A table-top gas water urn stands on three of these feet, so 60,000 are needed a year. Each one fits a 7 mm hole in the urn's floor, a flat galvanised sheet 1 mm thick, and must hold the underside of that sheet 6 mm above the table so that air reaches the burner's vents. Filled and with a teapot on top, the product weighs 120 N, which is 40 N a foot. The feet must not slide or mark a polished table, must stand warmth and spilled hot water, and must stay in when the base is lifted or dragged; they are fitted by hand from below.

The foot has to grip, resist warmth and water, and go in without tools, so it is one piece of moulded EPDM rubber. A 15 mm body, 6 mm high, sets the gap under the floor. Above it a 7 mm stem, 1 mm long, fills the hole and the sheet's thickness. An 8.4 mm lip over the stem holds it in. The lip overlaps the hole by 0.7 mm all round, and the cone above it, down to 5 mm, leads it through under thumb pressure.

The sole has a hollow 6 mm wide and 3.5 mm deep, and its outer edge is rounded. That leaves a ring of about 76 mm² on the table, so 40 N gives 0.5 MPa, which is light for rubber. The hollow ends 2.5 mm below the stem, so the stem and lip stay solid.

CAD program (OpenSCAD, mm):

```openscad
// Foot.

$fn = 96;

FOOT_D = 15;
FOOT_H = 6;
FOOT_HOLE = 7;
FLOOR_T = 1;

FOOT_HOLLOW = [[0, 3.5], [2.6, 3.5], [3, 0]];

r = FOOT_D / 2;
stem = FOOT_HOLE / 2;
top = FOOT_H + FLOOR_T;

// arc of the given radius that rounds corner b on the way from a to c
function fillet(a, b, c, radius, steps = 24) =
    let (
        u = (a - b) / norm(a - b),
        v = (c - b) / norm(c - b),
        half = acos(u * v) / 2,
        centre = b + (u + v) / norm(u + v) * radius / sin(half),
        start = b + u * radius / tan(half) - centre,
        from = atan2(start[1], start[0]),
        sweep = -sign(cross(u, v)) * (180 - 2 * half)
    )
    [for (i = [0 : steps])
        let (angle = from + sweep * i / steps)
        centre + radius * [cos(angle), sin(angle)]];

rotate_extrude()
    polygon(concat(
        [FOOT_HOLLOW[0]],
        // the top of the hollow
        fillet(FOOT_HOLLOW[0], FOOT_HOLLOW[1], FOOT_HOLLOW[2], 0.6),
        [FOOT_HOLLOW[2]],
        // the rim of the sole
        fillet(FOOT_HOLLOW[2], [r - 0.3, 0], [r, FOOT_H], 1.5),
        [
            [r, FOOT_H],
            [stem, FOOT_H],
            [stem, top],
            [stem + 0.7, top],
            [stem + 0.7, top + 0.6],
            [stem - 1, top + 3],
            [0, top + 3],
        ]
    ));
```
